Rain creeps in where a drone's plastic cover crosses the metal corner of its frame. This seal fills the gap on top of the corner. Origin on the corner's centre; x outboard, y toward the battery bay.
- Corner's top: flat, bounded by (-12, -49.9), (-34, -20), (-34, 20) and (-20, 42) inboard, and by (22.3, -49.9), (63.6, 9.1) and (20, 42) outboard.
- It has an 8 mm deep pocket from x = -28 to 27 and y = -34 to 10, 11 mm bolt recesses at (-12.2, -14), (19.8, 18) and (-13.2, 19), and a 6 mm hole at (-4, -43). All are to be covered.
- The cover lies 1.2 mm above; its outer corner is at about (19, 18).
- The cover comes off for service.
- Left and right corners; 400 a year.

A strip under the cover's edge would have to bridge the pocket and the bolt recesses, and water would run in through them. A full pad closes them all at once.

It is closed-cell foam, 2 mm thick, squeezed over the metal to the 1.2 mm gap. That is soft enough not to lift a plastic cover. The laser cuts it from sheet, and a flat pad can be turned over for the other hand.

Inboard and toward the nose it follows the metal's edge. Outboard it runs to x = 30, and toward the bay to y = 27, past the cover's corner by 11 and 9 mm. The cover's edge therefore always lands on foam, and the bolt recess at (19.8, 18) stays covered. Over the pocket no metal backs the foam, nor over the bolt recesses at (19.8, 18) and (-13.2, 19), which the cover's edge also crosses, so a spray test has to show that it seals there. It is glued to the metal, so it stays put when the cover is lifted.

CAD program (CadQuery, mm):

```python
"""Block seal. On a corner block, over its pocket and bolts and under the cover's corner."""

import math
import cadquery as cq

ARM_ROOT = (231, 383)  # the arm's axis abreast of its hinge pin
ARM_ANGLE = 35  # from the cross axis
BOX_W = 40
RAIL_X, MEMBER_Y = 170, 350
MEMBER_L = 272
BLOCK_FACE = 36
FORK_BACK = -22
FOAM_T = 2


def sin(a):
    return math.sin(math.radians(a))


def cos(a):
    return math.cos(math.radians(a))


MEMBER_SHOULDER = MEMBER_L / 2 - RAIL_X

middle = MEMBER_Y - ARM_ROOT[1] - FORK_BACK * sin(ARM_ANGLE)  # the fork's seat on a right-hand corner block
front = middle - BLOCK_FACE * cos(ARM_ANGLE)
back, side, inner = (MEMBER_SHOULDER, BOX_W / 2), (MEMBER_SHOULDER, -BOX_W / 2), (-12, front)

result = (
    cq.Workplane("XY")
    .polyline([side, inner, (22, front), (30, -38), (30, 27), (-29, 27), back])
    .close()
    .extrude(FOAM_T)
)
```
